It cools a motor drive from outside the drive's case, without a fan. x runs across and y upward, from the middle of the 143 × 259 mm back plate on which it lies.

- Heat: 40 W on average, at no more than 40 K above the air.
- Power module, inside the plate: M3 screws at (−47.2, −17) and (−7.9, −17) draw it toward this part.
- Braking resistor, likewise: two M3, set diagonally at (7.7, −115.7) and (47.4, −94.3).
- M4 screws from outside at (±34.4, −52), (±48.1, 20) and (±48.1, 90) hold this part to posts inside.
- Earth screws' heads, 7.6 mm across and 2.2 high, stand out of the plate at (−48.1, −85), (48.1, −75) and (6.9, −78).
- A sheet cover, open above and below, keeps hands off. It is screwed on from both sides.
- 2,000 a year.

Without a fan, warm air has to rise by itself, so the fins stand upright and the profile is an extrusion, sawn to 230 mm. 6063-T6 extrudes well in thin fins and conducts well.

Nine fins, 62 mm deep, make eight gaps for the air; the cover lies close against the outermost two faces. The gaps' walls give 8 × 2 × 0.062 × 0.23 = 0.23 m². At about 4.5 W/m²K and 40 K that sheds some 41 W, barely more than the 40 required; a test must confirm it. The fins taper from about 5 to 3 mm, as less heat flows near their tips.

Their 13.75 mm pitch puts the M4 screws and earth studs in the middle of a gap. The gaps are 8.75 mm wide at the root, so a 7 mm screw head goes in, and a key reaches it.

The base is 114 mm wide and 8 mm thick. It spreads the module's heat to the fins, gives the M3 screws their thread and takes two M3 threads in each edge for the cover. Three 8.5 mm holes clear the earth screws' heads, so that the base lies flat on the plate.

CAD program (build123d, mm):

```python
"""Heat sink."""

import math
from build123d import *

PITCH = {2: 0.4, 2.5: 0.45, 3: 0.5, 4: 0.7, 5: 0.8, 6: 1, 8: 1.25}
CLEAR = {2: 2.4, 2.5: 2.9, 3: 3.4, 4: 4.5, 5: 5.5, 6: 6.6, 8: 8.5}


def polar(r, angle):
    return r * math.cos(math.radians(angle)), r * math.sin(math.radians(angle))


def circle_of(r, count, start=0):
    return [polar(r, start + 360 * k / count) for k in range(count)]


SINK, SINK_Y, SINK_FINS, FIN_PITCH = (114, 230, 70), -13, 9, 13.75
SINK_BASE = 8
SINK_COVER_SCREWS = circle_of(90, 2)
DRIVE_SCREWS = [(side * x, y) for x, y in ((34.4, -52), (48.1, 20), (48.1, 90)) for side in (-1, 1)]  # between the fins
POWER_AT = (-27.5, -17)
POWER_SCREWS_APART = 39.3
POWER_SCREWS = [(POWER_AT[0] + side * POWER_SCREWS_APART / 2, POWER_AT[1]) for side in (-1, 1)]
RESISTOR_AT = (2 * FIN_PITCH, -105)
RESISTOR_HOLES = [(side * 39.7 / 2, side * 21.4 / 2) for side in (-1, 1)]
RESISTOR_SCREWS = [(RESISTOR_AT[0] + x, RESISTOR_AT[1] + y) for x, y in RESISTOR_HOLES]
BACK_STUDS = [(-48.1, -85), (48.1, -75), (6.9, -78)]
STUD_RELIEF = 8.5  # holes in the heat sink for the heads of the back's studs
UP = (Align.CENTER, Align.CENTER, Align.MIN)
DOWN = (Align.CENTER, Align.CENTER, Align.MAX)


def profile(*corners, plane=Plane.XZ):
    """A closed sketch through corners (u, v), (u, v, chamfer) or (u, v, 0, radius)."""
    with BuildSketch(plane) as sketch:
        Polygon(*[c[:2] for c in corners], align=None)
        for c in corners:
            corner = sketch.vertices().sort_by_distance((*c[:2], 0))[0] if len(c) > 2 else None
            if len(c) == 3:
                chamfer(corner, c[2])
            elif len(c) == 4:
                fillet(corner, c[3])
    return sketch.sketch


def holes(plane, points, d, depth):
    """Holes that go from a plane against its normal; with a negative depth, along it."""
    with Locations(plane), Locations(*points):
        Cylinder(d / 2, abs(depth), align=DOWN if depth > 0 else UP, mode=Mode.SUBTRACT)


def tapped(plane, points, size, depth):
    """Blind threads, drilled three pitches deeper."""
    holes(plane, points, size, depth)
    holes(plane, points, size - PITCH[size], depth + math.copysign(3 * PITCH[size], depth))


def sink_outline():
    """Tapered fins on a base, whose face is at v = 0."""
    side = SINK[0] / 2
    fins = [((k - (SINK_FINS - 1) / 2) * FIN_PITCH + x, v) for k in range(SINK_FINS) for x, v in ((-2.5, -SINK_BASE), (-1.5, -SINK[2]), (1.5, -SINK[2]), (2.5, -SINK_BASE))]
    return [(-side, 0), (-side, -SINK_BASE), *fins[1:-1], (side, -SINK_BASE), (side, 0)]


def sink_side(x, offset=0):
    """On the base's left (x = -1) or right edge, halfway along it and 0.5 nearer the fins than its middle; the plane's x runs along the fins."""
    return Plane((x * (SINK[0] / 2 + offset), SINK_Y, -SINK_BASE / 2 - 0.5), (0, 1, 0), (x, 0, 0))


with BuildPart() as sink:
    extrude(profile(*sink_outline(), plane=Plane.XZ.offset(-SINK_Y)), SINK[1] / 2, both=True)
    holes(Plane.XY, DRIVE_SCREWS, CLEAR[4], SINK_BASE)
    holes(Plane.XY, BACK_STUDS, STUD_RELIEF, SINK_BASE)
    holes(Plane.XY, POWER_SCREWS + RESISTOR_SCREWS, 3, SINK_BASE)
    for x in (-1, 1):
        tapped(sink_side(x), SINK_COVER_SCREWS, 3, 6)

result = sink.part
```
